Inside a wafer robot's lift column hangs the shoulder motor; its housing also carries the arm's main bearing. z = 0 is the joint with the housing below.

- Column: top face z 108, 166 across; bore 153.4 for its top 9 mm, then 152.4. Eight M3 on a 159.5 circle, from 22.5 degrees, and a 3 mm dowel at 90.
- Stator: 115 across, 50 long, top at z 72, bonded; windings stand 6.5 beyond each end.
- Bearing: 100 across, 13 high, underside z 85. A ring 124 across clamps it from above, eight M4 on a 112 circle.
- Housing below: 150 across, spigot 114.93 by 2; six M4 from below on a 141 circle, from 30 degrees.
- Arm's underside turns at z 116; keep dust out there.
- Cables of 6 and 4 mm leave at 180 and 120 degrees near the foot and run down inside the column.
- 120 N m of tilt, 23 N m of torque.
- 300 a year.

Stator and bearing must share one axis, so both seats belong in one turned piece: 6061 hollow bar, two chuckings.

The stator's bore is 115.05 mm, which leaves a film of glue. 23 N m is 400 N at the stator's rim, over π × 115 × 50 mm² only 0.02 MPa. The wall round it is 4.5 mm, and the 124 mm waist saves weight. Two notches 12 mm wide and 16 high let the cables out under the windings.

The bearing's seat is 12.7 mm deep for 13 mm of bearing, so the clamp ring presses on the bearing and not on the housing.

A 4 mm flange hangs the housing on the column, over a spigot 8 mm deep. The 120 N m pull at most 4 × 120 / (8 × 0.1595) = 376 N on one M3. Above the flange a thin ring rises to z 115. It leaves 1 mm under the turning arm and rubs on nothing, but it is no seal: it holds back chips, and fine dust passes. Through an open bearing that dust would fall into the motor. So whoever orders the bearing is asked for one with a rubber seal on both sides, in the same 70 × 100 × 13 mm, which shuts the way from this gap down to the motor. The seals lie within the 13 mm, so the seat and the clamp ring suit it; their rubbing takes a little of the motor's torque.

The model, in FreeCAD:

```python
"""Shoulder housing. Names in _Z and _TOP are heights above the robot's underside, where the joint with the housing below lies at 570; the finished solid has that joint at z = 0."""

import math
import FreeCAD as App
import Part
from FreeCAD import Vector

COLUMN_D, COLUMN_TOP = 166, 678
COLUMN_SEAT = 153.4
COLUMN_PCD = 159.5
HEAD_FLANGE_T, HEAD_SPIGOT_H, HEAD_LIP, HEAD_LIP_TOP = 4, 8, (142, 151), 685  # the shoulder housing's flange on the column, and its lip under the arm
LARGE_PILOT = 0.12
NIP = 0.3
GLUE = 0.05
SHOULDER_MOTOR = dict(od=115, stack=50, ends=6.5, gap_d=87, bore=72, rim=2.8, slots=24, poles=28)
SHOULDER_STACK_TOP = 642
SHOULDER_BEARING, SHOULDER_BEARING_Z = (70, 100, 13), 655  # with a rubber seal on both sides, for the lip alone lets fine dust pass
SHOULDER_HOUSING_Z, HOUSING_FLANGE, HOUSING_WAIST, HOUSING_PCD, HOUSING_NECK_Z = 570, 150, 124, 141, 656
SHOULDER_TOP = SHOULDER_BEARING_Z + SHOULDER_BEARING[2]
SHOULDER_LIP = 91
SHOULDER_CLAMP_PCD = 112
WINDING_ROOM, NOTCH_W, NOTCH_H, LEAD_ANGLE, READER_ANGLE = 111.5, 12, 16, 180, 120
HOUSING_FLANGE_T = 10
HOUSING_NOTCH_R = 48
THREAD = {2.5: (0.45, 2.05, 2.9), 2.845: (0.635, 2.3, 3.2), 3: (0.5, 2.5, 3.4), 3.505: (0.794, 2.7, 3.8), 4: (0.7, 3.3, 4.5), 5: (0.8, 4.2, 5.5),
          6: (1, 5, 6.6), 8: (1.25, 6.8, 9), 12: (1.5, 10.5, 12.5), 16: (1.5, 14.5, 17)}
DRILL_POINT = 118


def polar(r, angle):
    return r * math.cos(math.radians(angle)), r * math.sin(math.radians(angle))


def circle_of(count, pcd, start=0):
    return [polar(pcd / 2, start + 360 * k / count) for k in range(count)]


def chamfered(profile):
    """The corners (diameter, z) of a turned outline; a third number breaks that corner."""
    out = []
    for before, here, after in zip([profile[-1], *profile], profile, [*profile[1:], profile[0]]):
        if len(here) == 2:
            out.append(here)
            continue
        for d, z, *_ in (before, after):
            share = here[2] / math.hypot((d - here[0]) / 2, z - here[1])
            out.append((here[0] + (d - here[0]) * share, here[1] + (z - here[1]) * share))
    return out


def turned(profile):
    """The solid of revolution about Z of an outline in (diameter, z)."""
    points = [Vector(d / 2, 0, z) for d, z in chamfered(profile)]
    outline = Part.makePolygon(points + [points[0]])
    return Part.Face(outline).revolve(Vector(0, 0, 0), Vector(0, 0, 1), 360)


def through_holes(d, spots, z, depth):
    """Cutters for holes through a flange whose underside is at z."""
    return [Part.makeCylinder(d / 2, depth + 0.8, Vector(x, y, z - 0.4)) for x, y in spots]


def tapped_holes(size, spots, z, depth):
    """Cutters for blind tapped holes that go down from z; depth is that of the thread."""
    pitch, core, _ = THREAD[size]
    bottom = -depth - 3 * pitch
    point = core / 2 / math.tan(math.radians(DRILL_POINT / 2))
    hole = turned([(0, 0.4), (size, 0.4), (size, -depth), (core, -depth), (core, bottom), (0, bottom - point)])
    return [hole.translated(Vector(x, y, z)) for x, y in spots]


def standing(z0, *profile):
    return [(d, round(z - z0, 3), *edge) for d, z, *edge in profile]


COLUMN_SPIGOT = COLUMN_SEAT - LARGE_PILOT
COLUMN_SPOTS, COLUMN_DOWEL = circle_of(8, COLUMN_PCD, 22.5), [polar(COLUMN_PCD / 2, 90)]  # screws and dowel in the column's top
STATOR_SEAT = SHOULDER_MOTOR["od"] + GLUE
HOUSING_TOP = SHOULDER_TOP - NIP
HEAD_TOP = COLUMN_TOP + HEAD_FLANGE_T
SHOULDER_HOUSING = standing(SHOULDER_HOUSING_Z, (STATOR_SEAT, SHOULDER_HOUSING_Z, 0.5), (HOUSING_FLANGE, SHOULDER_HOUSING_Z, 0.5), (HOUSING_FLANGE, SHOULDER_HOUSING_Z + HOUSING_FLANGE_T), (HOUSING_WAIST, SHOULDER_HOUSING_Z + HOUSING_FLANGE_T),
                            (HOUSING_WAIST, HOUSING_NECK_Z), (HOUSING_FLANGE, HOUSING_NECK_Z), (HOUSING_FLANGE, COLUMN_TOP - HEAD_SPIGOT_H), (COLUMN_SPIGOT, COLUMN_TOP - HEAD_SPIGOT_H, 1), (COLUMN_SPIGOT, COLUMN_TOP),
                            (COLUMN_D, COLUMN_TOP, 0.3), (COLUMN_D, HEAD_TOP, 0.3), (HEAD_LIP[1], HEAD_TOP), (HEAD_LIP[1], HEAD_LIP_TOP, 0.3), (HEAD_LIP[0], HEAD_LIP_TOP, 0.3),
                            (HEAD_LIP[0], HOUSING_TOP), (SHOULDER_BEARING[1], HOUSING_TOP, 0.5), (SHOULDER_BEARING[1], SHOULDER_BEARING_Z),
                            (SHOULDER_LIP, SHOULDER_BEARING_Z), (SHOULDER_LIP, SHOULDER_BEARING_Z - 4.5), (WINDING_ROOM, SHOULDER_BEARING_Z - 4.5), (WINDING_ROOM, SHOULDER_STACK_TOP), (STATOR_SEAT, SHOULDER_STACK_TOP))
HOUSING_SPOTS, SHOULDER_CLAMP_SPOTS = circle_of(6, HOUSING_PCD, 30), circle_of(8, SHOULDER_CLAMP_PCD)
HOUSING_CLAMP_HOLES = tapped_holes(4, SHOULDER_CLAMP_SPOTS, HOUSING_TOP - SHOULDER_HOUSING_Z, 8.5)  # clamp ring screws
HOUSING_FLANGE_HOLES = through_holes(4, HOUSING_SPOTS, 0, HOUSING_FLANGE_T)  # elbow housing screws, tapped
HOUSING_COLUMN_HOLES = through_holes(THREAD[3][2], COLUMN_SPOTS, COLUMN_TOP - SHOULDER_HOUSING_Z, HEAD_FLANGE_T)  # column screws
HOUSING_COLUMN_DOWEL = through_holes(3, COLUMN_DOWEL, COLUMN_TOP - SHOULDER_HOUSING_Z, HEAD_FLANGE_T)  # column dowel, reamed


def cable_notches(r):
    """Two slots from r outward, for a motor's and an encoder's cable."""
    notch = Part.makeBox(40, NOTCH_W, NOTCH_H, Vector(r, -NOTCH_W / 2, 0))
    return [notch.rotated(Vector(0, 0, 0), Vector(0, 0, 1), a) for a in (LEAD_ANGLE, READER_ANGLE)]


part = turned(SHOULDER_HOUSING)
part = part.cut(cable_notches(HOUSING_NOTCH_R))
part = part.cut(HOUSING_CLAMP_HOLES + HOUSING_FLANGE_HOLES + HOUSING_COLUMN_HOLES + HOUSING_COLUMN_DOWEL)

result = part.removeSplitter()
Part.show(result)
```
